Mounting plate for a vehicle's control electronics. Positions are from its centre, x across and y up.
- Wall behind: four M5 screws at ±138 × ±205 mm, on spacers that leave an 8 mm gap.
- Four servo amplifiers, 150 mm high, centred at x −105, −45, 45 and 105, y 95. Each has M4 holes 82 mm above and below its centre.
- Radio at x 112, y −115, with M4 holes 52 mm above and below.
- Circuit board 190 × 130 mm at x −28, y −110, on six M3 posts with 5 mm studs. They stand 60 mm above and below the board's centre, at x −90, 8 and 90 from it; the middle pair stands between the board's plugs.
- Cables run down both sides from x ±151; a moving link crosses 221 mm below the centre.
- Load: 3.4 kg of units at 2.5 m/s². No fan; cleanroom air.
- Units are fitted and exchanged from the front only.
- 200 a year.

Everything must screw in from the front, since only 8 mm remains behind. The plate therefore has ten 5.4 mm holes for M4 clinch nuts, two for each unit. The nuts stand about 2 mm out at the back.

The board's posts are light and need only M3, so their six holes are tapped directly: 3 mm of sheet gives six turns of thread.

A flat plate of 5052, cut by laser, is enough. It measures 296 × 430 × 3 mm, which leaves 3 mm to the cables on each side and 6 mm to the link below. Aluminium also spreads the amplifiers' heat, as there is no fan. Four 5.5 mm holes near the corners take the wall screws, and the plate's corners are rounded to 6 mm.

CAD program (CadQuery, mm):

```python
"""Control tray."""

import cadquery as cq

SIDES = (1, -1)
CLEAR = {3: 3.4, 4: 4.5, 5: 5.5, 6: 6.6, 8: 9, 12: 13.5}
CLINCH_HOLE = {3: 4.2, 4: 5.4, 5: 6.4}
BRACKET_T = 3
TRAY = (296, 430)
TRAY_SCREWS = (138, 205)
FRONT_UNITS = [("Servo drive", (50, 150, 100), (-105, 95)), ("Small servo drive", (40, 150, 95), (-45, 95)), ("Servo drive", (50, 150, 100), (45, 95)),
               ("Small servo drive", (40, 150, 95), (105, 95)), ("Radio", (50, 90, 30), (112, -115))]
EAR = 7  # a unit's screws stand this far beyond its case
CONTROL_BOARD, CONTROL_AT = (190, 130), (-28, -110)
BOARD_EDGE = 5


def corners(a, b):
    return [(i * a, j * b) for i in SIDES for j in SIDES]


def ears(size, place=(0, 0)):
    """Where a bought unit's two screws stand on its plate."""
    return [(place[0], place[1] + s * (size[1] / 2 + EAR)) for s in SIDES]


def all_ears(units):
    return [p for _, size, place in units for p in ears(size, place)]


def board_holes(size, place=(0, 0)):
    """At the corners, and on a long board between its middle plugs too."""
    a, b = size[0] / 2 - BOARD_EDGE, size[1] / 2 - BOARD_EDGE
    return [(place[0] + x, place[1] + y) for x, y in corners(a, b) + [(8, b), (8, -b)] * (size[0] > 150)]


def tray(units):
    return (
        cq.Workplane("XY")
        .box(*TRAY, BRACKET_T, centered=(True, True, False))
        .edges("|Z").fillet(6)
        .faces(">Z").workplane(origin=(0, 0, BRACKET_T))
        .pushPoints(corners(*TRAY_SCREWS)).hole(CLEAR[5])
        .pushPoints(all_ears(units)).hole(CLINCH_HOLE[4])
    )


result = tray(FRONT_UNITS).pushPoints(board_holes(CONTROL_BOARD, CONTROL_AT)).hole(3)
```
